In a toy-sized battery holder, this contact presses on the minus end of one AAA cell and carries the current to the plus end of its neighbour, 11.8 mm away on the same wall. Both ends are clamped to the wall by eyelets with a 2.4 mm shank; their heads are 3.8 mm across and stand 0.6 mm above what they clamp, at most 0.5 mm thick.

The bays are 49.6 mm long and 10.6 mm across. Cells are 43.3 to 44.5 mm long, and the opposite contact takes 1.1 mm. The push should stay above 3 N with the shortest cell, so that the car does not cut out on bumps, at up to 2 A. 100,000 a year.

The longest cell leaves 49.6 − 44.5 − 1.1 = 4.0 mm for the contact, the shortest 5.2 mm. One length of 0.5 mm spring wire can be coil, link and both eyes, which saves a strap and a joint. It is coiled on a spring machine and nickel plated for contact.

The wire starts as a hook of 1.5 mm radius round the neighbour's eyelet, runs straight for 11.8 mm, and bends round the second eyelet before it rises as a cone. The coil is 6.6 mm across at its widest and 10 mm high when free. Its rate is about 0.9 N/mm, so it pushes with 5.4 N on the longest cell and 4.3 N on the shortest. At 5.4 N the widest turn sees 8 x 5.4 x 6.1 / (π x 0.5³) = 670 MPa, modest for spring wire.

The last turn is nearly closed, to give the cell a flat seat, and is 4.1 mm inside, so the eyelet's head passes through it.

The part in build123d (millimetres):

```python
"""Link spring."""

from math import cos, radians, sin
from build123d import *

BAY_PITCH = 11.8
WIRE_D, EYE_R, SPRING_PITCH, SPRING_TAIL = 0.5, 1.5, 2.1, 4
COIL = [(90, EYE_R, 0), (90, 2.3, 0), (90, 2.3, SPRING_PITCH), *((180, round(3.05 - 0.1 * k, 2), SPRING_PITCH) for k in range(8)), (270, 2.3, 0.8)]


def polar(r, angle):
    return r * cos(radians(angle)), r * sin(radians(angle))


def link_spring_steps():
    """A hook for the neighbour's plus eyelet, the link, and the coil. A radius of 0 is a straight length."""
    return [(180, EYE_R, 0), (BAY_PITCH, 0, 0), *COIL]


def wire_start(steps):
    """Where a spring's wire begins, and its heading in degrees."""
    if steps[0][1]:
        return Vector(-BAY_PITCH, EYE_R, WIRE_D / 2), 180
    return Vector(-SPRING_TAIL, -EYE_R, WIRE_D / 2), 0


steps = link_spring_steps()

at, heading = wire_start(steps)
with BuildPart() as wire:
    for amount, radius, pitch in steps:
        way, inward = Vector(*polar(1, heading)), Vector(*polar(1, heading + 90))
        with BuildSketch(Plane(origin=at, x_dir=inward, z_dir=way)):
            Circle(WIRE_D / 2)
        if not radius:
            extrude(amount=amount)
            at += way * amount
            continue
        centre, rise = at + inward * radius, pitch * amount / 360
        if pitch:
            sweep(path=Plane(origin=centre, x_dir=-inward, z_dir=(0, 0, 1)) * Edge.make_helix(pitch, rise, radius), is_frenet=True)
        else:
            revolve(axis=Axis(centre, (0, 0, 1)), revolution_arc=amount)
        heading += amount
        at = centre + Vector(*polar(radius, heading - 90), rise)

result = wire.part
```
